Design the fixed horizontal tail surface of a 10 kg unmanned aeroplane, 60 a year. The datum is the middle of its rear edge. It slides from behind into slots in the two fuselage sides, which reach 111.5 mm forward and will be cut to suit its thickness. The sides stand 8 mm from the middle at the rear and 19 mm at the front. A fin is glued on top along the rear 87 mm. The elevator, 666 mm long, has its hinge line 0.5 mm behind the rear edge and hangs on four pinned hinge points, 90 and 280 mm either side, whose barrels are 3.2 mm thick and 15 mm long. Separate end pieces are glued on 334.5 mm from the middle. At 28 m/s the tail carries about 35 N. It must be light, since its weight lies far behind the wing.

A flat board is enough here. Half of 35 N, acting about 165 mm out, bends the root with 2.9 N m. On 110 x 8 mm that is 2.5 MPa, a small part of what cedar bears along the grain. The hinges set the thickness: a 3.3 mm hole in 8 mm leaves 2.3 mm of wood on each side, and in 6 mm it would leave 1.3 mm.

Cedar is light and routs cleanly. With the grain along the span, the whole plate comes from one board and weighs about 180 g. The chord is 111 mm at the middle, to fill the slots, and tapers to 65 mm at the ends, where there is less load. The swept front edge is rounded with a 3 mm radius. The rear edge and the ends stay square for the elevator gap and the glue. The hinge holes go 15 mm into the rear edge.

The part in build123d (millimetres):

```python
"""Tailplane. X runs along the span, Y forward, Z up. The datum, the middle of the rear edge, lies at (0, -757, 0)."""

from math import atan2, tan
from build123d import *

GLUE = 0.1
TAIL_Y = -757
FLAP_GAP = 0.5
END_GAP = 1.5
TAIL_T = 8
TAIL_ROUND = 3
TAILPLANE_HALF = 352
TAILPLANE_FLAT = 25
TAILPLANE_ROOT_Y, TAILPLANE_TIP_Y = -646, -695
ELEVATOR_Y = TAIL_Y - FLAP_GAP
ELEVATOR_HALF = 333
ELEVATOR_HINGE_X = (-280, -90, 90, 280)
HINGE_D, HINGE_L = 3.2, 15  # 1/8 inch hinge points


def run(corners, inset=0.0, longer=0.0):
    """The stretches (start, point on the arc or None, end) of a line through rounded corners, moved to its left by inset."""
    points = [Vector(c[0], c[1]) for c in corners]
    ways = [(b - a).normalized() for a, b in zip(points, points[1:])]
    lefts = [Vector(-way.Y, way.X) for way in ways]
    here, stretches = points[0] - ways[0] * longer + lefts[0] * inset, []
    for k in range(1, len(points) - 1):
        turn, radius = atan2(ways[k - 1].cross(ways[k]).Z, ways[k - 1].dot(ways[k])), corners[k][2]
        reach, hand = radius * abs(tan(turn / 2)), 1 if turn > 0 else -1
        start = points[k] - ways[k - 1] * reach + lefts[k - 1] * inset
        end = points[k] + ways[k] * reach + lefts[k] * inset
        centre = start + lefts[k - 1] * (hand * radius - inset)
        middle = centre + (points[k] - centre).normalized() * (radius - hand * inset)
        stretches += [(here, None, start), (start, middle, end)]
        here = end
    return stretches + [(here, None, points[-1] + ways[-1] * longer + lefts[-1] * inset)]


def edges_of(stretches):
    return [Edge.make_three_point_arc(a, middle, b) if middle else Edge.make_line(a, b) for a, middle, b in stretches]


def enclosed(*runs):
    """The face inside runs that follow each other, their ends joined by straights."""
    links = [(one[-1][2], None, other[0][0]) for one, other in zip(runs, runs[1:] + runs[:1])]
    face = Face(Wire(edges_of([s for one, link in zip(runs, links) for s in (*one, link)])))
    return face if face.normal_at().Z > 0 else -face


def facing(point, way, x_way=None):
    """A place at the point whose z points that way."""
    return Plane(origin=point, x_dir=x_way, z_dir=way).location


def tail_plate(rounded, square):
    """A flat plate about z = 0: its edge is rounded off along the first run and square along the second."""
    with BuildPart() as part:
        with BuildSketch():
            add(enclosed(run(rounded), [(Vector(a), None, Vector(b)) for a, b in zip(square, square[1:])]))
        extrude(amount=TAIL_T / 2, both=True)
        rim = Wire(edges_of(run(rounded)))
        fillet([e for e in part.edges().filter_by(Plane.XY) if rim.distance_to(Vector(e.center().X, e.center().Y)) < GLUE], TAIL_ROUND)
    return part.part


TIP_X = ELEVATOR_HALF + END_GAP
TIP_START = TAILPLANE_TIP_Y + (TAILPLANE_HALF - TIP_X) * (TAILPLANE_ROOT_Y - TAILPLANE_TIP_Y) / (TAILPLANE_HALF - TAILPLANE_FLAT)
TAILPLANE_RIM = ((TIP_X, TIP_START), (TAILPLANE_FLAT, TAILPLANE_ROOT_Y, 60), (-TAILPLANE_FLAT, TAILPLANE_ROOT_Y, 60), (-TIP_X, TIP_START))
TAILPLANE_REAR = ((-TIP_X, TAIL_Y), (TIP_X, TAIL_Y))

with BuildPart() as part:
    add(tail_plate(TAILPLANE_RIM, TAILPLANE_REAR))
    with Locations(*(facing((x, ELEVATOR_Y, 0), (0, -1, 0)) for x in ELEVATOR_HINGE_X)):
        Hole(HINGE_D / 2 + 0.05, HINGE_L + 0.5)

result = part.part
```
